- Sits under the bolt that holds a pulley's ball bearing on its spigot, and shields the bearing's front seal from grit and spray.
- Datum: the bearing's front face; forward is positive.
- Inner ring, fixed: 17 to 24.4 mm in diameter. The spigot inside it ends at -0.5 mm.
- Seal: out to 34 mm, at -0.3 mm. Outer ring, turning: 34 to 40 mm, at 0.
- The turning pulley has a lip round the bearing, 37 mm inside, up to +1.5 mm.
- Bolt: M10 with a 22.3 mm flange, tightened to 30 N m, about 15 kN.
- Up to 10,900 turns a minute, -40 to 120 °C, road salt.
- 60,000 a year.

The washer has to pass 15 kN to the inner ring and touch nothing that turns. Structural steel S355, 2 mm thick, does this as a simple pressing: blanked, dished, pierced, deburred and zinc plated against salt.

Its flat centre, about 23 mm across, bears on the inner ring only. The contact runs from 17 mm to the flange's 22.3 mm, about 160 mm², so the pressure is near 90 MPa.

Beyond that the sheet rises by 1 mm in soft bends and runs out flat to 35 mm. This covers the whole seal and stands 1 mm off the outer ring. The rim sits inside the pulley's lip, with 1 mm of play round it and its underside 0.5 mm below the lip's edge. This keeps grit off the seal when it flies straight back or level with the bearing's face. On a slant, from about 27° to that face, grit can still pass through the gap and reach the seal's outer 2 mm, where the seal itself has to keep it out.

The hole is 10.5 mm, a close clearance for the M10 bolt.

CAD program (OpenSCAD, mm):

```openscad
// Dust washer.

$fn = 96;

bolt_hole = 10.5; // clearance for M10 in washer and spigot, ISO 273 fine
washer_d = 35;
washer_t = 2;
washer_flat_r = 12.5;
washer_rise = 1;
bend_r = 4;

// The dust washer as pressed: its rim stands clear of the bearing's seal and outer ring.
slope = atan2(washer_rise, 2);
setback = bend_r * tan(slope / 2);
inner = [washer_flat_r - setback, bend_r]; // centre of the inner bend
outer = [washer_flat_r + 2 + setback, washer_rise - bend_r]; // centre of the outer bend

// Points along an arc, both ends included.
function arc(centre, r, from, to, steps = 8) = [
    for (i = [0 : steps])
        let (a = from + (to - from) * i / steps)
        centre + r * [cos(a), sin(a)]
];

rotate_extrude()
    polygon(concat(
        // underside
        [[bolt_hole / 2, 0]],
        arc(inner, bend_r, -90, slope - 90),
        arc(outer, bend_r, slope + 90, 90),
        [[washer_d / 2, washer_rise]],
        // rim and top
        [[washer_d / 2, washer_rise + washer_t]],
        arc(outer, bend_r + washer_t, 90, slope + 90),
        arc(inner, bend_r - washer_t, slope - 90, -90),
        [[bolt_hole / 2, washer_t]]
    ));
```
